A spraying drone has two flat decks, one above the other, and its flanks between them are open. This part closes one flank, ties the decks together there, and carries and cools two motor controllers.

Datum: upper face of the lower deck, middle of the flank; x outward from the aircraft's centre plane, y along it, z up.
- Decks: lower one 2 mm thick, below z = 0; upper one 2.5 mm thick, above z = 44. Both end at x = 133 and have 3.4 mm holes at x = 126, y = -78, 0 and 78.
- Controllers: 15 mm high, from x = 110 to 144, centred on y = -39 and 39. Each has two M3 ear holes at x = 114, 32 mm either side of its centre, and gives off about 16 W through its base.
- Room: x from 105 to 152, z down to -20, and a canopy opening 170 mm long.
- Rotor wash passes outside, with pesticide and dust.
- The opposite flank is this one turned half a turn.
- 2,000 a year.

The panel has to be wall, bracket and heat sink at once, and its section can stay the same over the whole length. That suits an extrusion in 6063-T6, which conducts heat well and anodises against the spray. The section is open, so the die needs no core.

A shelf on the lower deck carries the controllers, and a flange meets the upper deck. Both are 4 mm thick where M3 threads are tapped, and thin to 1.8 mm, the general wall, farther out. The shelf reaches in to x = 108 to support the controllers' ears. Heat flows from it into the outer face, where eleven ribs 1 mm high add nearly a quarter to the surface.

The face runs down to z = -14 and turns inward there, which covers the lower deck's edge and stiffens the rim. Sawn to 168 mm, the panel leaves 1 mm at each end of the canopy's opening. All holes lie symmetrically about the middle, so one part fits both flanks.

The model, in build123d:

```python
"""Flank panel. y = 0 is its middle, and the lower deck's upper face, the brief's z = 0, lies at z = 310."""

import math
from build123d import *

ARM_Z = 332  # height of the arms' axes
DRAFT = 1
DECK_GAP = 44
FLOOR = ARM_Z - DECK_GAP / 2  # upper face of the bottom deck
PANEL_Y0, PANEL_Y1, PANEL_X = -72, 96, 149
PANEL_LOW, PANEL_TOP = 296, ARM_Z + DECK_GAP / 2
PANEL_WALL, PANEL_SHELF, PANEL_RIBS, PANEL_RIB_H = 1.8, 4, 11, 1
PANEL_SCREW_X, PANEL_SCREW_Y = 126, (-66, 12, 90)
SHELF_X = 108
ESC_Y, ESC_EAR, ESC_SCREW_X = 39, 32, 114  # from the flank panel's middle; to its ears
BOTH = (1, -1)


def tan(degrees):
    return math.tan(math.radians(degrees))


def outline(points):
    """A face through corners (x, y); a third number rounds that corner."""
    corners = [p[:2] for p in points]
    if sum(a[0] * b[1] - a[1] * b[0] for a, b in zip(corners, corners[1:] + corners[:1])) < 0:
        corners.reverse()
    face = Face(Wire.make_polygon(corners))
    for x, y, *radius in points:
        if radius and radius[0] > 0:
            face = face.fillet_2d(radius[0], [face.vertices().sort_by_distance((x, y, 0))[0]])
    return face


def rod(d, start, end, end_d=None):
    """A cylinder, or with end_d a cone, between two points."""
    way = Vector(end) - Vector(start)
    plane = Plane(start, z_dir=way)
    return Solid.make_cone(d / 2, end_d / 2, way.length, plane) if end_d and end_d != d else Solid.make_cylinder(d / 2, way.length, plane)


def post(d, x, y, z0, z1, draft=DRAFT):
    """A round boss or core pin that is d across at z0 and narrows toward z1."""
    return rod(d, (x, y, z0), (x, y, z1), d - 2 * abs(z1 - z0) * tan(draft))


def panel_section():
    """Corners (x, z) of the extruded flank panel: a ribbed face, a shelf and a flange between the decks, both thick where they are tapped, and a return under them."""
    face, shelf, pad = PANEL_X - PANEL_RIB_H, FLOOR + PANEL_SHELF, PANEL_SCREW_X + 5
    back, pitch = face - PANEL_WALL, (PANEL_TOP - PANEL_LOW - 2) / (PANEL_RIBS - 1)
    ribs = [corner for k in range(PANEL_RIBS) for z in [PANEL_LOW + k * pitch] for corner in ((face, z - 0.4), (PANEL_X, z), (PANEL_X, z + 2), (face, z + 2.4))][1:-1]
    return [*ribs, (PANEL_SCREW_X - 5, PANEL_TOP), (PANEL_SCREW_X - 5, PANEL_TOP - PANEL_SHELF), (pad, PANEL_TOP - PANEL_SHELF), (pad + 3, PANEL_TOP - PANEL_WALL), (back, PANEL_TOP - PANEL_WALL),
            (back, shelf), (SHELF_X, shelf), (SHELF_X, FLOOR), (pad, FLOOR), (pad + 3, shelf - PANEL_WALL), (back, shelf - PANEL_WALL), (back, PANEL_LOW + PANEL_WALL), (pad, PANEL_LOW + PANEL_WALL), (pad, PANEL_LOW)]


PANEL_MIDDLE = (PANEL_Y0 + PANEL_Y1) / 2


def controller_screws():
    """y of the screws on a panel's shelf, from the panel's middle."""
    return [way * (ESC_Y + ear * ESC_EAR) for way in BOTH for ear in BOTH]


def across_y(points, y0, y1):
    """A prism along Y through corners (x, z)."""
    return Solid.extrude(Plane.XZ.offset(-y0) * outline(points), (0, y1 - y0, 0))


with BuildPart() as panel:
    add(across_y(panel_section(), PANEL_Y0 - PANEL_MIDDLE, PANEL_Y1 - PANEL_MIDDLE))
    add([post(3, PANEL_SCREW_X, y - PANEL_MIDDLE, FLOOR, PANEL_TOP, 0) for y in PANEL_SCREW_Y], mode=Mode.SUBTRACT)  # M3
    add([post(3, ESC_SCREW_X, y, FLOOR, FLOOR + PANEL_SHELF, 0) for y in controller_screws()], mode=Mode.SUBTRACT)  # M3

result = panel.part
```
